In a coin bank robot's head, coins fall from a slot in the crown into a drawer. Design the part that leads them there and keeps them off the electronics, however the toy is shaken. Coins are 16 to 30 mm across and up to 3 thick.

From the slot's middle at the crown, mm:
- Slot 32 x 3.5, long side across; the head's wall is 1.5.
- Drawer: 48 wide, from 7 ahead to 45 behind, floor 65.5 down, rim 28 down. Its back panel rises to 13.5 down. It slides out aft and needs a stop when pushed in.
- Lock on that panel, axis 21 down: a cam 7 wide and 12.5 long, 40.7 to 42.5 behind, swings a quarter turn from upright to the robot's left.
- Posts in the head, 4.8 across, at ±21 across, 7.8 and 71.5 down, end 3.7 ahead. They take 2.3 x 7 tapping screws from behind.
- An infrared coin sensor, 10.2 x 5.8 x 7, 18 down, must look at the coins from 0.2 to 5 mm. Its lamp and phototransistor lie side by side, 1.75 from its middle. A lug 1.4 thick on its back takes a 2 x 6 tapping screw, 8.6 to the robot's left.

Chute and drawer housing are one ABS moulding, because a joint between them would be one more gap for a coin. The coins' way is 33 x 4.4 mm, a little more than the slot, so nothing catches at the change. It opens through the housing's roof over the drawer.

The housing surrounds the drawer on all sides but the back, with 0.25 mm of room at its flanks, so it also guides it. A nose reaches round the drawer's front and carries two pads that stop it.

The cam has to pass the roof. It crosses it 8 mm above its axis, where its sweep reaches 9.8 mm to the side, so the window runs from 4 mm on one side to 10.3 on the other. That is 14.3 mm, and a 16 mm coin stays in.

A single sensor in the middle can miss small coins: at the end of the 33 mm way a 16 mm coin stops 0.5 mm short of the middle, and covers only the lamp or only the phototransistor. So there are two sensors, wired in parallel, and the designer of the head's electronics is asked to feed both lamps. They stand upright, 5 mm to each side of the middle, with their lugs on top. A 16 mm coin reaches 8 mm to each side in the middle of the way, and from 0.5 to 16.5 mm at its end, so one of them faces any coin. They sit 19 down, 1 mm lower than the brief has it, so that their pockets in the chute's front wall end below the coins' way and its slide. Their posts hold them 0.3 mm behind that wall's inner face, because at 0.1 mm a coin that slides along it would pass nearer than their range allows. Coins that fall straight pass them at 0.3 to 4.7 mm. Four lugs with low rings find the head's posts. The mould opens fore and aft, and one straight slide forms the coins' way.

The part in CadQuery (millimetres):

```python
"""Coin chute. A flat tube from the slot into a closed housing round the drawer, which keeps the coins from the electrics.
Its widest gap is the window for the lock's cam, which no coin of 16 or more passes.
X runs to the robot's left, Y is the height above the floor, with the crown at 242, and Z runs forward from the slot's middle."""

import math
import cadquery as cq

WALL = 1.5
DRAFT = 1.0
RIB_DRAFT = 0.6
WALL_R = WALL / 2
THIN_R = 0.6
RIB = 1.2
PLAY = 0.1
SMALL_SCREW = (2.3, 7, 4.4, 1.91)
FINE_SCREW = (2, 6, 3.8, 1.66)
HEAD_HALF = 41.5
HEAD_BOTTOM = 160.5
HEAD_TOP = 242
HEAD_R = 19
CROWN_R = 400
FACE_Z = 202
NAPE, NAPE_LEAN, NAPE_EDGE, NAPE_DRAFT = 44.3, 5.5, 14, 1.5
COIN_SLOT = (32, 3.5)
CHUTE_SCREWS, CHUTE_LUG_D = [(x, z) for z in (170.5, 234.2) for x in (-21, 21)], 7
CHUTE_GAP, CHUTE_TOP, HOUSING_WALL, HOUSING_DRAFT, CAM_WINDOW = 2.2, 239.7, 1.95, 0.55, (-4, 10.3)
SENSOR_X, SENSOR_Z = 5, 223  # one sensor on each side of the middle, so that no small coin passes between lamp and phototransistor
SENSOR_SIZE = (5.8, 10.2, 7)  # upright, with its lug on top
SENSOR_SCREW_Z = 8.6  # above the sensor's middle
SENSOR_SUNK = 0.3  # behind the coins' way: the sensor's range starts at 0.2
DRAWER_HALF = 24
DRAWER_FLOOR = 176.5
DRAWER_RIM = 214
DRAWER_TOP = 228.5
DRAWER_FRONT = 7
DRAWER_WALL = 1.3
LOCK_Z = 221
LOCK_Y = NAPE + (LOCK_Z - FACE_Z) * math.tan(math.radians(NAPE_LEAN))
CAM_FACE = -3.6


def oblong(x0, x1, y0, y1):
    return [(x0, y0), (x1, y0), (x1, y1), (x0, y1)]


def slope(angle):
    return math.tan(math.radians(angle))


def outline(points, z, radius=0, grow=0):
    """A right-angled, counter-clockwise outline at height z. Its corners are rounded, then the whole is offset by grow."""
    corners = []
    for i, point in enumerate(points):
        here = cq.Vector(*point)
        u = (here - cq.Vector(*points[i - 1])).normalized()
        v = (cq.Vector(*points[(i + 1) % len(points)]) - here).normalized()
        turn = u.cross(v).z  # 1 at an outer corner, -1 at an inner one
        r = radius + turn * grow if radius else 0
        tip = here + (u - v) * (turn * grow)
        corners.append((tip - u * r, tip + v * r))
    start = corners[-1][1]
    sketch = cq.Workplane("XY", origin=(0, 0, z)).moveTo(start.x, start.y)
    for a, b in corners:
        sketch = sketch.lineTo(a.x, a.y)
        if radius:
            sketch = sketch.tangentArcPoint((b.x, b.y), relative=False)
    return sketch.close()


def prism(points, z0, z1, angle=DRAFT, radius=0):
    """The outline at z0, drawn to z1 with draft."""
    if not angle:
        return outline(points, z0, radius).extrude(z1 - z0)
    ends = [outline(points, z0, radius), outline(points, z1, radius, -abs(z1 - z0) * slope(angle))]
    return cq.Workplane(obj=cq.Solid.makeLoft([end.val() for end in ends], True))


def cone(d, at, z0, z1, angle=RIB_DRAFT):
    """A round post of diameter d at z0, narrowing toward z1."""
    high = abs(z1 - z0)
    return cq.Solid.makeCone(
        d / 2, d / 2 - high * slope(angle), high, cq.Vector(*at, z0), cq.Vector(0, 0, math.copysign(1, z1 - z0))
    )


def hole(d, at, mouth, bottom, lead=0.3, angle=RIB_DRAFT):
    """A hole of diameter d at its bottom, with a lead-in chamfer; a deep one has draft."""
    deep = abs(bottom - mouth)
    wide = d / 2 + (deep * slope(angle) if deep > 3 else 0)
    return (
        cq.Workplane("XZ")
        .polyline([
            (0, mouth), (wide + lead, mouth), (wide, mouth + math.copysign(lead, bottom - mouth)),
            (d / 2, bottom), (0, bottom),
        ])
        .close()
        .revolve(360, (0, 0, 0), (0, 1, 0))
        .translate((*at, 0))
    )


def boss(screw, at, tip, root):
    """A round post, growing toward its root."""
    return cone(2.1 * screw[0], at, tip, root, -RIB_DRAFT)


def pilot(screw, at, mouth, bottom):
    return hole(0.8 * screw[0] - 2 * abs(bottom - mouth) * slope(RIB_DRAFT), at, mouth, bottom)


def head_outline(inset, z):
    """The head seen from the front: a rounded square with an arched crown."""
    half, bottom = HEAD_HALF - inset, HEAD_BOTTOM + inset
    crown, r = CROWN_R - inset, HEAD_R - inset
    middle = HEAD_TOP - CROWN_R
    # The middle of the upper corner's arc, and the point where it meets the crown
    x = half - r
    rise = math.sqrt((crown - r) ** 2 - x**2)
    meet_x, meet_y = x * crown / (crown - r), middle + rise * crown / (crown - r)
    return (
        cq.Workplane("XY", origin=(0, 0, z))
        .moveTo(-x, bottom)
        .lineTo(x, bottom)
        .tangentArcPoint((half, bottom + r), relative=False)
        .lineTo(half, middle + rise)
        .tangentArcPoint((meet_x, meet_y), relative=False)
        .threePointArc((0, middle + crown), (-meet_x, meet_y))
        .tangentArcPoint((-half, middle + rise), relative=False)
        .lineTo(-half, bottom + r)
        .tangentArcPoint((-x, bottom), relative=False)
        .close()
    )


def head_skin(inset):
    """The rear half of the head, cut by its leaning back."""
    deep = NAPE + 8
    ends = [head_outline(inset, 0), head_outline(inset + deep * slope(NAPE_DRAFT), -deep)]
    nape_plane = cq.Plane(origin=(0, FACE_Z, -NAPE), xDir=(1, 0, 0), normal=(0, slope(NAPE_LEAN), 1))
    inside = cq.Workplane(nape_plane).workplane(offset=inset).rect(200, 200).extrude(100)
    return (
        cq.Workplane(obj=cq.Solid.makeLoft([end.val() for end in ends], True))
        .intersect(inside)
        .faces("<Z")
        .edges()
        .fillet(NAPE_EDGE - inset)
    )


def housing_outline(grow=0, whole=True):
    """The room for the drawer's box, and above it a narrower one whose shoulders lie over the box's rim."""
    side, upper = DRAWER_HALF + 0.25 + grow, DRAWER_HALF - DRAWER_WALL - 0.4 + grow
    floor, rim, roof = DRAWER_FLOOR - 0.15 - grow, DRAWER_RIM + 0.4 + grow, DRAWER_TOP + 0.5 + grow
    right = [(side, floor), (side, rim), (upper, rim), (upper, roof)][:4 if whole else 2]
    return right + [(-x, z) for x, z in reversed(right)]


HOUSING_R = 0.9


def housing_nose(wall=0):
    """It reaches ahead of the coins' way, round the drawer's front."""
    nose = prism(housing_outline(wall, False), CHUTE_GAP, DRAWER_FRONT + 0.4 + wall, HOUSING_DRAFT, HOUSING_R)
    return nose.faces(">Z").edges().fillet(THIN_R)


def coin_way():
    """It starts under the housing's roof, and so opens into the drawer's room."""
    half = COIN_SLOT[0] / 2 + 0.5
    way = prism(oblong(-half, half, -CHUTE_GAP, CHUTE_GAP), DRAWER_TOP, CHUTE_TOP + 1, -RIB_DRAFT, WALL_R)
    return way.rotate((0, 0, 0), (1, 0, 0), -90)


half, front, back, lug = COIN_SLOT[0] / 2 + 1.9, CHUTE_GAP + WALL, -NAPE - 4, CHUTE_LUG_D / 2
(_, low), _, _, (x, high) = CHUTE_SCREWS
sensor_posts, sensor_seat = [(k * SENSOR_X, SENSOR_Z + SENSOR_SCREW_Z) for k in (-1, 1)], CHUTE_GAP + SENSOR_SUNK + SENSOR_SIZE[2]

room = head_skin(WALL + 0.3).union(prism(oblong(-30, 30, low, high), 0, front, 0))
chute = (
    prism(housing_outline(HOUSING_WALL), CHUTE_GAP, back, HOUSING_DRAFT, HOUSING_R)
    .intersect(room)
    .union(prism(housing_outline(HOUSING_WALL), CHUTE_GAP, front, 0, HOUSING_R))
    .union(housing_nose(RIB))
)
# The nose's root on the plate
chute = chute.edges(cq.selectors.BoxSelector((-25.5, 175, front - 0.1), (25.5, 215.8, front + 0.1))).fillet(THIN_R)
chute = chute.union(prism(oblong(-half, half, DRAWER_TOP + 1, CHUTE_TOP), CHUTE_GAP, -front, RIB_DRAFT))
# The tube's rear wall on the housing's roof
chute = chute.edges(cq.selectors.NearestToPointSelector((0, DRAWER_TOP + 2.4, -front))).fillet(WALL_R)
chute = chute.union(prism(oblong(-half, half, DRAWER_TOP, CHUTE_TOP), CHUTE_GAP, front, 0))

# Lugs, each with a ring that finds its post in the head
chute = chute.union(prism(oblong(-x - lug, x + lug, DRAWER_TOP - lug + high - DRAWER_TOP, high + lug), CHUTE_GAP, front, 0, lug - PLAY)) if False else chute.union(
    prism(oblong(-x - lug, x + lug, DRAWER_TOP - lug, high + lug), CHUTE_GAP, front, 0, lug - PLAY)
)
chute = chute.union(
    cq.Workplane("XY", origin=(0, 0, CHUTE_GAP))
    .pushPoints([(k * x, (low + DRAWER_FLOOR) / 2) for k in (-1, 1)])
    .slot2D(DRAWER_FLOOR - low + CHUTE_LUG_D, CHUTE_LUG_D, 90)
    .extrude(WALL)
)
for at in CHUTE_SCREWS:
    chute = chute.union(cone(CHUTE_LUG_D - 0.3, at, front, front + 1.2))
for at in CHUTE_SCREWS:
    chute = chute.cut(hole(2.1 * SMALL_SCREW[0] + 0.2, at, front + 1.2, front))
for at in sensor_posts:
    chute = chute.union(boss(FINE_SCREW, at, sensor_seat, front))

chute = (
    chute.cut(prism(housing_outline(), CHUTE_GAP, back, -HOUSING_DRAFT, HOUSING_R))
    .cut(housing_nose())
    .cut(coin_way())
)
for at in sensor_posts:
    chute = chute.cut(pilot(FINE_SCREW, at, sensor_seat, front))

# Two pads stop the drawer, clear of its gate's stub
for k in (-1, 1):
    stop = oblong(k * 15 - 3, k * 15 + 3, DRAWER_RIM - 3, DRAWER_RIM + 0.8)
    chute = chute.union(prism(stop, DRAWER_FRONT + 0.02, DRAWER_FRONT + 1, -RIB_DRAFT))

chute = chute.cut(
    cq.Workplane("XY", origin=(0, 0, CHUTE_GAP))
    .pushPoints([(k * SENSOR_X, SENSOR_Z) for k in (-1, 1)])
    .rect(SENSOR_SIZE[0] + 2 * PLAY, SENSOR_SIZE[1] + 2 * PLAY)
    .extrude(WALL)
)
chute = chute.cut(prism(oblong(*CAM_WINDOW, DRAWER_TOP, high), -LOCK_Y - CAM_FACE + 2.3, back, -DRAFT))
chute = chute.cut(
    cq.Workplane("XY", origin=(0, 0, CHUTE_GAP))
    .pushPoints(CHUTE_SCREWS)
    .circle((SMALL_SCREW[0] + 0.3) / 2)
    .extrude(WALL)
)

result = chute
```
